- Carries the right end of a tilting grill on its slide, and takes the thrust of the screw that sets the tilt.
- Origin: front ball bush's centre on the rod axis; y to the rear, z up.
- Bush housings at y 0 and 111.1, on the inner face, each with four M6 threads on a 40 mm square.
- Pivot with a 10 mm shoulder at y 89, z 139.
- Cross tie, 31.75 mm square, at y 55, z 39, inner face.
- The tilt screw presses down at y 319 with up to 370 N, 20.5 mm inside the inner face, on a 6.35 mm pad whose top is at z 101.
- A second 10 mm shoulder on the grill, at y 246, z 113, must be free to swing down 10° about the pivot and stop at both ends.
- 150 a year.

The tilt screw works 230 mm behind the pivot, so this cheek needs a long arm to the rear. I keep it in one flat piece with the rest: 6.35 mm 304 plate, laser-cut, then drilled. A bolted arm would add a joint just where the thrust bends it.

The arm ends in a ledge at z 94.6, on which the pad is welded. Its weakest section in bending is near y 164, where the plate is 55 mm deep. The moment there is 370 × 155 = 57 N·m, and the stress is 57,000 / (6.35 × 55² / 6) = 18 MPa. The screw stands inboard, 23.7 mm from the middle of the plate, and twists the arm as well, with 370 × 23.7 = 8.8 N·m. That adds about 13 MPa of shear there, and makes about 23 MPa just ahead of the pad, where the arm is only 33 mm deep. 304 yields in shear at about 120 MPa, so the arm holds.

A curved slot, 10.4 mm wide and 159 mm from the pivot, lets the second shoulder travel its 10°. Its ends are the tilt stops, so no extra parts are needed. The pivot hole is 10.3 mm, and 6.6 mm holes take the bush screws.

The model, in FreeCAD:

```python
"""Right side. Drawn in the machine's coordinates, x to the right: the brief's origin lies at x 303, y 125.94, z 121."""

import math
import FreeCAD as App
import Part
from FreeCAD import Vector

P6 = 6.35
CLEARANCE = {3: 3.4, 4: 4.5, 4.2: 4.5, 5: 5.5, 6: 6.6, 8: 9}
RIGHT = Vector(1, 0, 0)
GRILL_TRAVEL, GRILL_TILT = 150, 10
CROSS_Y = (93, 420)
ROD_Z = 121
RODS_X = (-272.65, 303)
BUSH_H = 21
ROD_BLOCK = (31.75, 15.875, 50)
BUSH_L = 50
BUSHES_Y = (CROSS_Y[0] + (ROD_BLOCK[1] + BUSH_L) / 2, CROSS_Y[1] - (ROD_BLOCK[1] + BUSH_L) / 2 - GRILL_TRAVEL)
CHEEKS_X = (RODS_X[0] - BUSH_H, RODS_X[1] + BUSH_H)  # inner faces of the carriage's sides
TILT_AT = (215, 260)
TILT_STOP_AT = (372, 234)
LUG_GAP = 1.5  # between two weldments
LUGS_X = (CHEEKS_X[0] + LUG_GAP, CHEEKS_X[1] - LUG_GAP - P6)
JACK_NUT = (25.4, 50, 19.05)
PAD_Z = 222
JACK_AT = (LUGS_X[1] - JACK_NUT[0] / 2, 445)


def polar(radius, degrees):
    return radius * math.cos(math.radians(degrees)), radius * math.sin(math.radians(degrees))


def grid(dx, dy, x=0, y=0):
    return [(x + i * dx / 2, y + j * dy / 2) for i in (-1, 1) for j in (-1, 1)]


def pegs(x, points, d, length):
    """Cylinders that stand on a plane."""
    return [Part.makeCylinder(d / 2, length, Vector(x, y, z), RIGHT) for y, z in points]


def slab(x, points, thickness, radius):
    """An outline on a plane, extruded."""
    corners = [Vector(x, y, z) for y, z in points]
    outline = Part.Face(Part.makePolygon(corners + corners[:1]))
    solid = outline.extrude(RIGHT * thickness)
    return solid.makeFillet(radius, [e for e in solid.Edges if e.BoundBox.XLength > thickness / 2])


def curved_slot(x, centre, radius, start, sweep, width, depth):
    end = start + sweep
    middle = start + sweep / 2

    def on_arc(r, degrees, beyond=0):
        u, v = polar(r, degrees)
        du, dv = polar(beyond, degrees + 90)
        return Vector(x, centre[0] + u + du, centre[1] + v + dv)

    inner, outer = radius - width / 2, radius + width / 2
    outline = Part.Wire([
        Part.Arc(on_arc(outer, start), on_arc(outer, middle), on_arc(outer, end)).toShape(),
        Part.Arc(on_arc(outer, end), on_arc(radius, end, width / 2), on_arc(inner, end)).toShape(),
        Part.Arc(on_arc(inner, end), on_arc(inner, middle), on_arc(inner, start)).toShape(),
        Part.Arc(on_arc(inner, start), on_arc(radius, start, -width / 2), on_arc(outer, start)).toShape(),
    ])
    return Part.Face(outline).extrude(RIGHT * depth)


def carriage_side(x, rear):
    y, z = TILT_AT
    front = [(y + 21, z + 7), (y + 11, z + 17), (y - 11, z + 17), (y - 21, z + 7), (y - 21, 186), (160, 186), (140, 149), (98, 149), (98, 94), (266, 94)]
    side = slab(x, front + rear, P6, 4)
    bush_screws = [p for bush_y in BUSHES_Y for p in grid(40, 40, bush_y, ROD_Z)]
    return side.cut(pegs(x, bush_screws, CLEARANCE[6], P6) + pegs(x, [TILT_AT], 10.3, P6))


(y, z), (stop_y, stop_z), end = TILT_AT, TILT_STOP_AT, JACK_AT[1] + 15
part = carriage_side(CHEEKS_X[1], [(300, 124), (404, 140), (404, 172), (end, 200), (end, PAD_Z - P6), (394, PAD_Z - P6), (394, stop_z + 14), (346, stop_z + 14), (290, 220), (290, 170), (y + 21, 170)])
part = part.cut(curved_slot(CHEEKS_X[1], TILT_AT, math.dist(TILT_AT, TILT_STOP_AT), math.degrees(math.atan2(stop_z - z, stop_y - y)) - GRILL_TILT, GRILL_TILT, 10.4, P6))

result = part
Part.show(result)
```
